A belt's return roller turns on two ball bearings of 12 mm bore, their centres 15 mm above and below the roller's middle, and this fixed axle holds them in a fork at the tip of a robot's cantilever. Counted from the same middle, the fork's walls reach from 22.5 to 45 mm on each side and have slots 12.1 mm wide that let the axle shift by 5 mm either way; two M5 screws come through the fork's end at ±34 mm and have to draw the axle outward to tension the belt, whose two runs together pull with up to 2,000 N at the drive's peak. The axle is pushed in from above after the roller, and 300 are made in a year.

The two M5 screws have to pull on the axle itself, so it has a cross thread at ±34 mm for each. The threads go right through and give 12 mm of engagement.

The axle therefore hangs on the screws, while the bearings load it at ±15 mm with 1,000 N each. The bending moment is 1,000 × 19 = 19 N·m. On a 12 mm bar that makes 19,000 / 170 = 112 MPa, against about 340 MPa at yield for C45. The cross holes lie at the supports, where there is almost no bending.

The diameter is 11.98 mm over the whole length: a sliding fit in the bearings' inner rings, and free in the 12.1 mm slots. With no shoulder, the axle goes in from one side. At 90 mm long it ends flush with the fork. Both ends have a 0.5 mm lead-in.

It is turned from bar and blackened. It doesn't rotate, so it needs no hardening.

CAD program (CadQuery, mm):

```python
"""X axle."""

import cadquery as cq

BOTH = (-1, 1)
LEAD_IN = 0.5
IDLER_BEARING = (12, 28, 8, 17.1)
FORK = (72, 90)
FORK_SCREW = (130, 34)
X_TENSION_SCREW_M = 5
AXLE_D = IDLER_BEARING[0] - 0.02

axle = cq.Workplane("XY").cylinder(FORK[1], AXLE_D / 2).faces("|Z").edges().chamfer(LEAD_IN)

# The threads of the two tension screws, through the axle
threads = (
    cq.Workplane("YZ")
    .pushPoints([(0, side * FORK_SCREW[1]) for side in BOTH])
    .circle(X_TENSION_SCREW_M / 2)
    .extrude(IDLER_BEARING[0], both=True)
)

result = axle.cut(threads)
```
